The rear bracket of a sprayed servo motor (40,000 a year) joins frame, rear bearing, encoder and power outlet. Measured from its front face, with angles from +x and the outlet at 90 degrees, it meets a 54.39 spigot 1.5 long with a 52 × 1 O-ring squeezed to 0.8; a film-wrapped board 50.7 across, up to 10.3; a 26 × 8 bearing at 10.2 to 18.2, which arrives on the rotor from the front and gets its 28.7 snap ring, front face at 16.1, from behind; and at 18 an encoder base of 49.9 and a cover. M3 screws enter from both ends on a 27 × 53 rectangle, M2.5 screws at radius 17.5 (15, 135, 255 degrees) for the retainer that presses on the bearing's rear face, and at 22.3 (165, 345) for the encoder base, and an M3 earth screw at x 15, y 15; the outlet's cap, 26 wide, has M3 screws 18 apart at 4.5, and plugs 16.2 wide together pass between 10.4 and 14.45. The bearing brings 94 N sideways and 198 N rearward.

So many seats and bosses at 40,000 a year call for a die casting in A380, machined where something fits, joins or passes close by.

The bearing comes through with the rotor, so its 26.005 seat is open right through. The snap ring stops on a step at 16.1, in a 30.5 counterbore that leaves room to spread it. It stops the bearing only toward the front; the 198 N rearward goes through the retainer into its three M2.5 threads. The boss round the seat has a 3 mm wall. Seat and frame recess are cut in one chucking, and so is a 51.4 bore, 11 deep, that clears the board's film by 0.3.

A rim 2 high centres two neighbours: the encoder base inside at 50 and the cover outside at 52.6. The four M3 holes are tapped right through, so one set serves screws from both ends.

On the outlet side a flat 26 wide takes the cap. Its window of 19 × 5.4 passes the plugs, and its screw holes are blind, so they open no leak.

The part in FreeCAD (millimetres):

```python
"""Rear bracket."""

import math
import FreeCAD as App
import Part
from FreeCAD import Vector


def sin(degrees):
    return math.sin(math.radians(degrees))


def cos(degrees):
    return math.cos(math.radians(degrees))


def tan(degrees):
    return math.tan(math.radians(degrees))


def polar(radius, degrees):
    return radius * cos(degrees), radius * sin(degrees)


FLANGE = 60
FRAME_Z = 20
REAR_Z = 45
REAR_FACE_Z = 63
BODY_R = 29.5
TIE_X, TIE_Y = 13.5, 26.5
TIE_AT = [(sx * TIE_X, sy * TIE_Y) for sy in (1, -1) for sx in (1, -1)]
DRAFT = 1
CORE_DRAFT = 2
SMALL_R = 0.5
RIDGE_Y = FLANGE / 2 - FRAME_Z * tan(DRAFT)
RIDGE_R, RIDGE_INNER_X, FLANK_ANGLE = RIDGE_Y - TIE_Y, 10.3, 30
CREASE_R = 5
VALLEY_R = 1
STOCK, LEAD_IN = 0.5, 0.3  # machining stock on the casting, and the chamfer of every seat but the bearing's, which has 0.5
REAR_BEARING, BEARING_PROUD = (10, 26, 8, 15.1), 0.2  # 6000-2RS NR; it stands proud by more than groove and snap ring may fall short, so that the retainer clamps it
SNAP_LAND = 1.3
SNAP_T = 0.8
SNAP_ROOM = 30.5
SNAP_Z = REAR_FACE_Z + BEARING_PROUD - SNAP_LAND - SNAP_T
REAR_L, REAR_WEB = REAR_FACE_Z - REAR_Z, 3
REAR_SEAT_D, SNAP_SEAT_Z = REAR_BEARING[1] + 0.005, SNAP_Z - REAR_Z  # the seat is open, so that the bearing rides in on the rotor
REAR_BOSS_R, REAR_BOSS_Z = 16, 9.8
BOARD_ROOM_D, BOARD_ROOM_DEPTH = 51.4, 11  # bored true to the recess, so that the wall clears the film round the connection board
RIM_OD, RIM_ID, RIM_H = 52.6, 50, 2  # centres the cover outside and the encoder base inside
PAD_Y, PAD_W = 29.8, 26
WINDOW_Z, WINDOW_L, WINDOW_W, WINDOW_R = 12, 19, 5.4, 2
RETAINER_AT = [polar(17.5, a) for a in (15, 135, 255)]
ENCODER_SCREW_R = 22.3
BASE_SCREW_AT = [polar(ENCODER_SCREW_R, a) for a in (165, 345)]
EARTH_AT, EARTH_BOSS_H = (15, 15), 1.5
SCREW_BOSS_R, WALL_BOSS_R, SCREW_BOSS_H = 2.8, 3.6, 2.5
PAD_TAP_DEPTH, PAD_DRILL_DEPTH, WINDOW_DEPTH = 3.8, 5, 7  # the cap's screws end in blind holes
SHEETS = 60
SHEET_T = 0.5
STACK = SHEETS * SHEET_T
STACK_MID = 31.5
STACK_REAR = STACK_MID + STACK / 2
RECESS_D = 54.4
REAR_SPIGOT_H = STACK_REAR - REAR_Z
ORING_ROOM = 0.8
CAVITY_R = 25.85
SHAFT_CHAMFER = 0.5
CAP_Z = 49.5
CAP_SCREW_X = 9


def revolved(points):
    """A profile of (radius, z) points, revolved about z."""
    corners = [Vector(r, 0, z) for r, z in points]
    face = Part.Face(Part.makePolygon(corners + corners[:1]))
    return face.revolve(Vector(0, 0, 0), Vector(0, 0, 1), 360)


def body_outline(grow=0.0, z=0.0):
    """The body's section, larger by grow all round."""
    body_r = BODY_R + grow
    inner = (RIDGE_INNER_X + VALLEY_R * tan(45 - FLANK_ANGLE / 2), RIDGE_Y - VALLEY_R)
    # the hollow corners touch the body's circle and a flank of the ridge
    flank = TIE_X * cos(FLANK_ANGLE) + TIE_Y * sin(FLANK_ANGLE) + RIDGE_R
    crease_angle = FLANK_ANGLE + math.degrees(math.acos((flank + CREASE_R) / (BODY_R + CREASE_R)))
    inner_flank = inner[1] * sin(FLANK_ANGLE) - inner[0] * cos(FLANK_ANGLE) + VALLEY_R
    valley_angle = 180 - FLANK_ANGLE - math.degrees(math.acos((inner_flank + VALLEY_R) / (BODY_R + VALLEY_R)))
    # centre, radius, first and last angle of each corner of a ridge
    corners = [
        (polar(BODY_R + CREASE_R, crease_angle), CREASE_R - grow, crease_angle + 180, FLANK_ANGLE + 180),
        ((TIE_X, TIE_Y), RIDGE_R + grow, FLANK_ANGLE, 90),
        (inner, VALLEY_R + grow, 90, 180 - FLANK_ANGLE),
        (polar(BODY_R + VALLEY_R, valley_angle), VALLEY_R - grow, 360 - FLANK_ANGLE, valley_angle + 180),
    ]
    points = []
    for (x, y), radius, first, last in corners:
        for angle in (first, (first + last) / 2, last):
            dx, dy = polar(radius, angle)
            points.append(Vector(x + dx, y + dy, z))
    points += [Vector(-p.x, p.y, z) for p in reversed(points)]
    points += [Vector(-p.x, -p.y, z) for p in points]

    edges = []
    for i in range(0, len(points), 3):
        start, middle, end = points[i:i + 3]
        following = points[(i + 3) % len(points)]
        edges.append(Part.Arc(start, middle, end).toShape())
        if i % 12 == 9:
            out = Vector(end.x + following.x, end.y + following.y, 0).normalize()
            edges.append(Part.Arc(end, out * body_r + Vector(0, 0, z), following).toShape())
        else:
            edges.append(Part.LineSegment(end, following).toShape())
    return Part.Wire(edges)


def pad_outline(grow, z):
    """The section of the pad for the power cap, larger by grow all round."""
    x = PAD_W / 2 + grow
    back = PAD_Y + STOCK + 0.2 + grow
    front = PAD_Y + STOCK + 0.2 - 5 - grow
    return Part.makePolygon([Vector(-x, front, z), Vector(x, front, z), Vector(x, back, z), Vector(-x, back, z), Vector(-x, front, z)])


def recess_section(face, way, spigot):
    """The recess for a spigot of the frame and its O-ring, cut from z = face along way."""
    points = [(RECESS_D / 2 + LEAD_IN, 0), (RECESS_D / 2, LEAD_IN), (RECESS_D / 2, spigot + ORING_ROOM), (CAVITY_R - 1, spigot + ORING_ROOM)]
    return [(r, face + way * depth) for r, depth in points]


def rear_casting():
    core = lambda z: z * tan(CORE_DRAFT)
    top, web = REAR_L + STOCK, REAR_L - REAR_WEB
    body = Part.makeLoft([body_outline(STOCK * tan(DRAFT), -STOCK), body_outline(-top * tan(DRAFT), top)], True, True)
    # pad for the power cap
    pad = Part.makeLoft([pad_outline(0, -STOCK), pad_outline(-(top + STOCK) * tan(DRAFT), top)], True, True)
    rim_top = top + RIM_H
    rim = revolved([(RIM_ID / 2 - STOCK - 0.1, top), (RIM_OD / 2 + STOCK + 0.1, top), (RIM_OD / 2 + STOCK - 0.1, rim_top), (RIM_ID / 2 - STOCK + 0.1, rim_top)])
    casting = body.fuse(pad).fuse(rim).removeSplitter()
    # room for the end turns and leads, with the screw bosses
    room = revolved([(0, -STOCK), (CAVITY_R, -STOCK), (CAVITY_R - core(web + STOCK), web), (REAR_BOSS_R + core(web - REAR_BOSS_Z), web),
                     (REAR_BOSS_R, REAR_BOSS_Z), (0, REAR_BOSS_Z)])
    for places, r, height in ((RETAINER_AT, SCREW_BOSS_R, SCREW_BOSS_H), (BASE_SCREW_AT, WALL_BOSS_R, SCREW_BOSS_H), ([EARTH_AT], SCREW_BOSS_R, EARTH_BOSS_H)):
        for x, y in places:
            room = room.cut(Part.makeCone(r, r + LEAD_IN, height + 1, Vector(x, y, web - height)))
    room = room.removeSplitter()
    room = room.makeFillet(SMALL_R, [e for e in room.Edges if e.CenterOfMass.z > web - 0.01])
    return casting.cut(room)


RIM_OUTER_CUT = [(RIM_OD / 2 - LEAD_IN, REAR_L + RIM_H), (RIM_OD / 2, REAR_L + RIM_H - LEAD_IN), (RIM_OD / 2, REAR_L), (BODY_R + 5, REAR_L)]
RIM_INNER_CUT = [(RIM_ID / 2 + LEAD_IN, REAR_L + RIM_H), (RIM_ID / 2, REAR_L + RIM_H - LEAD_IN), (RIM_ID / 2, REAR_L), (SNAP_ROOM / 2 + LEAD_IN, REAR_L),
                 (SNAP_ROOM / 2, REAR_L - LEAD_IN), (SNAP_ROOM / 2, SNAP_SEAT_Z)]
REAR_SEAT_CUT = [(REAR_SEAT_D / 2 + SHAFT_CHAMFER, REAR_BOSS_Z), (REAR_SEAT_D / 2, REAR_BOSS_Z + SHAFT_CHAMFER), (REAR_SEAT_D / 2, REAR_L)]
BOARD_ROOM_CUT = [(BOARD_ROOM_D / 2, REAR_SPIGOT_H + ORING_ROOM), (BOARD_ROOM_D / 2, BOARD_ROOM_DEPTH), (BOARD_ROOM_D / 2 - STOCK, BOARD_ROOM_DEPTH + STOCK)]
CAP_SCREW_AT = [(sx * CAP_SCREW_X, CAP_Z - REAR_Z) for sx in (1, -1)]

bracket = rear_casting()
above = REAR_L + 2 * RIM_H
bracket = bracket.cut(revolved([(0, above), (0, SNAP_SEAT_Z), *RIM_INNER_CUT[::-1], *RIM_OUTER_CUT, (RIM_OUTER_CUT[-1][0], above)]))
# the front face and the face of the pad
bracket = bracket.common(Part.makeBox(2 * FLANGE, FLANGE + PAD_Y, above, Vector(-FLANGE, -FLANGE, 0)))
recess = recess_section(0, 1, REAR_SPIGOT_H)
bracket = bracket.cut(revolved([(0, 0), *recess, (0, recess[-1][1])]))
bracket = bracket.cut(revolved([*BOARD_ROOM_CUT, (BOARD_ROOM_CUT[-1][0], BOARD_ROOM_CUT[0][1])]))
bracket = bracket.cut(revolved([(0, REAR_BOSS_Z), *REAR_SEAT_CUT, (0, REAR_L)]))
for x, y in [*TIE_AT, EARTH_AT]:
    bracket = bracket.cut(Part.makeCylinder(3 / 2, above + 1, Vector(x, y, -1)))  # M3
for x, y in [*BASE_SCREW_AT, *RETAINER_AT]:
    bracket = bracket.cut(Part.makeCylinder(2.5 / 2, above + 1, Vector(x, y, -1)))  # M2.5
# the cap's seat, with the window for the cable's plugs and two M3 holes
window = Part.makeBox(WINDOW_L, WINDOW_DEPTH, WINDOW_W, Vector(-WINDOW_L / 2, PAD_Y - WINDOW_DEPTH, WINDOW_Z - WINDOW_W / 2))
window = window.makeFillet(WINDOW_R, [e for e in window.Edges if abs(e.CenterOfMass.y - (PAD_Y - WINDOW_DEPTH / 2)) < 0.01])
bracket = bracket.cut(window)
for d, depth in ((3, PAD_TAP_DEPTH), (2.5, PAD_DRILL_DEPTH - 0.4)):
    for x, z in CAP_SCREW_AT:
        bracket = bracket.cut(Part.makeCylinder(d / 2, depth, Vector(x, PAD_Y, z), Vector(0, -1, 0)))

result = bracket.removeSplitter()
Part.show(result)
```
